Inside the dry hull of a small underwater vehicle, a camera must look out of the bow window and 15° down, so that a thruster ahead stays out of the picture; 150 brackets a year will hold it there. With the datum on the hull's floor midway between two M3 threads 44 mm apart, the lens tip belongs 36 mm ahead and 12 mm up, and the room is 56.5 mm wide and 39 mm high, with the bow wall, which has an 18 mm bore for the lens, 27 mm ahead and the battery 20 mm behind. The camera's board is 32 mm square and 1.6 mm thick, with holes for 2.2 mm tapping screws on a 28 mm square; its front lies 20 mm behind the lens tip, and a ribbon socket stands 2.4 mm out of its back.

One leaning face and one level foot make an awkward piece to machine, and the load is only a light camera. I sinter it from PA12, standing on its foot.

A 3 mm plate, 34 mm wide, leans forward by 15°. Four bosses, 3 mm high, hold the board off it, which clears the 2.4 mm socket. Each has a 1.7 mm hole, through boss and plate, for the tapping screws to cut into.

The foot is 54 mm long across the hull, 15 mm wide and 4 mm thick, so it just fits between the room's sides. Its screws lie outside the plate's width, where a driver comes straight down on them. A 3 mm rib behind the plate ties it to the foot and keeps the aim steady. The plate's top stays about 3 mm under the ceiling.

CAD program (build123d, mm):

```python
"""Camera bracket. Its plate leans forward, toward -x. Drawn in its place in the vehicle: the datum on the hull's floor is at (-54, 0, 37)"""

import math
from build123d import *

FLOOR = 37
CLEAR3 = 3.4
LENS_AT = (-90, 0, 49)
LENS_L = 20
CAMERA_TILT = 15
CAMERA_SIZE, CAMERA_HOLES, CAMERA_T, CAMERA_BOSS, CAMERA_PLATE = 32, 28, 1.6, 3, 3
FOOT_X, FOOT_Y, FOOT_L, FOOT_T = -54, 22, 15, 4
BOTH = (1, -1)
FOOT_SCREWS = [(FOOT_X, s * FOOT_Y) for s in BOTH]
UP, DOWN = (Align.CENTER, Align.CENTER, Align.MIN), (Align.CENTER, Align.CENTER, Align.MAX)


def facing(at, out):
    """A place on a face: its z points out of the face, its x is level."""
    return Location(Plane(at, x_dir=(-out[1], out[0], 0) if out[0] or out[1] else (1, 0, 0), z_dir=out))


CAMERA = facing(LENS_AT, (-1, 0, -math.tan(math.radians(CAMERA_TILT)))) * Pos(0, 0, -LENS_L)

plate = CAMERA * Pos(0, 0, -CAMERA_T - CAMERA_BOSS)
rib_top, rib_foot = ((plate * Pos(0, y, -1)).position for y in (8, -CAMERA_SIZE / 2))
with BuildPart() as bracket:
    with Locations((FOOT_X, 0, FLOOR)):
        Box(FOOT_L, 2 * FOOT_Y + 10, FOOT_T, align=UP)
    fillet(bracket.edges().filter_by(Axis.Z), 3)
    with Locations(plate * Pos(0, -2, 0)):
        Box(CAMERA_SIZE + 2, CAMERA_SIZE + 6, CAMERA_PLATE, align=DOWN)
    with BuildSketch(Plane.XZ):
        Polygon((rib_foot.X, rib_foot.Z), (FOOT_X + FOOT_L / 2 - 1, FLOOR + FOOT_T - 1), (rib_top.X, rib_top.Z), align=None)
    extrude(amount=1.5, both=True)
    with Locations(CAMERA * Pos(0, 0, -CAMERA_T)), GridLocations(CAMERA_HOLES, CAMERA_HOLES, 2, 2):
        Cylinder(2.7, CAMERA_BOSS, align=DOWN)
        Hole(0.85, CAMERA_BOSS + CAMERA_PLATE)
    split(bisect_by=Plane.XY.offset(FLOOR))
    with Locations(*[(x, y, FLOOR + FOOT_T) for x, y in FOOT_SCREWS]):
        Hole(CLEAR3 / 2, FOOT_T)

result = bracket.part
```
